The back of a small signal module on a robot tool changer is open and needs a lid, which must also hold the circuit board still while probes press on its contacts.

Take the housing's rear face and centreline as datum, heights from the changer's axis. The rear face is T-shaped: about 20.4 mm wide from 33.5 to 45.4, then 30.6 mm wide up to 55.6. Tapping screws of 1.7 mm enter at (±12.5, 47.8) and (±7.2, 40.3), with heads 1.4 mm high. The board's back lies 4.8 mm inside the rear face; it has slots 2.2 mm wide around the lower two screws and rests on pads in front. Behind the module there is 3.3 mm to the metal plate. The circuit runs at 24 V, indoors and dry. Two go into each changer, 2,400 a year.

Screw heads take 1.4 of the 3.3 mm behind the housing, so the lid can be 1.9 mm at most. It is 1.5 mm thick, which leaves 0.4 mm behind the heads.

It is moulded in PBT-GF30 V0, an insulating and flame-retardant plastic. With everything on one side of a flat plate, the mould needs only two halves, parted at the inner face.

Two round spacers, 3.5 mm across and 4.8 mm long, stand around the lower screws. They are wider than the board's 2.2 mm slots, so they press the board onto its pads as the screws tighten; no further fasteners hold it. Half a degree of draft lets them leave the mould.

The outline follows the housing's rear face. All four holes are 1.9 mm, which clears the 1.7 mm screws.

CAD program (build123d, mm):

```python
"""Module cover. Its two spacers press the board onto the housing's pads.

X runs from the centreline and Y up from the changer's axis. Z = 0 is the module's front face,
so the housing's rear face lies at Z = -13.5 and the spacers point toward +Z.
"""

import math
from build123d import *

MODULE_W = 30.8
MODULE_BOTTOM = 33.5
MODULE_TOP = 55.6
MODULE_DEPTH = 15
MODULE_SHOULDER = 45.4
SHOULDER_R = 2
TRUNK_W = 20.6
COVER_T = 1.5
DRAFT = 0.5
ROOM_R = 1
HOUSING_BACK = COVER_T - MODULE_DEPTH
UPPER_SCREW = (12.5, 47.8)
LOWER_SCREW = (7.2, 40.3)
COVER_HOLE_D = 1.9
SPACER_D = 3.5
DSUB_Z = -7.9
BOARD_T = 1.6
BOARD_BACK = DSUB_Z - BOARD_T / 2
SIDES = (-1, 1)
UPPER_SCREWS = [(s * UPPER_SCREW[0], UPPER_SCREW[1]) for s in SIDES]
LOWER_SCREWS = [(s * LOWER_SCREW[0], LOWER_SCREW[1]) for s in SIDES]


def module_outline(top, inset=0.0):
    """The module's T shape: a narrow trunk below, wide shoulders above. The inset draws in every edge but the top."""
    with BuildSketch() as outline:
        with Locations((0, MODULE_SHOULDER + inset)):
            Rectangle(MODULE_W - 2 * inset, top - MODULE_SHOULDER - inset, align=(Align.CENTER, Align.MIN))
        with Locations((0, MODULE_BOTTOM + inset)):
            Rectangle(TRUNK_W - 2 * inset, MODULE_SHOULDER - MODULE_BOTTOM, align=(Align.CENTER, Align.MIN))
        bottom, shoulders = outline.vertices().group_by(Axis.Y)[:2]
        fillet([*bottom, *(v for v in shoulders if abs(v.X) > TRUNK_W / 2)], SHOULDER_R - inset)
        fillet([v for v in outline.vertices() if abs(v.X) < TRUNK_W / 2 + 0.1 and math.isclose(v.Y, MODULE_SHOULDER + inset)], ROOM_R / 2 + inset)
    return outline.sketch


with BuildPart() as cover:
    with BuildSketch(Plane.XY.offset(HOUSING_BACK)):
        add(module_outline(MODULE_TOP, -HOUSING_BACK * math.tan(math.radians(DRAFT))))
    extrude(amount=-COVER_T)
    with BuildSketch(Plane.XY.offset(HOUSING_BACK)):
        with Locations(LOWER_SCREWS):
            Circle(SPACER_D / 2)
    extrude(amount=BOARD_BACK - HOUSING_BACK, taper=DRAFT)
    with Locations(UPPER_SCREWS + LOWER_SCREWS):
        Hole(COVER_HOLE_D / 2, MODULE_DEPTH)

result = cover.part
```
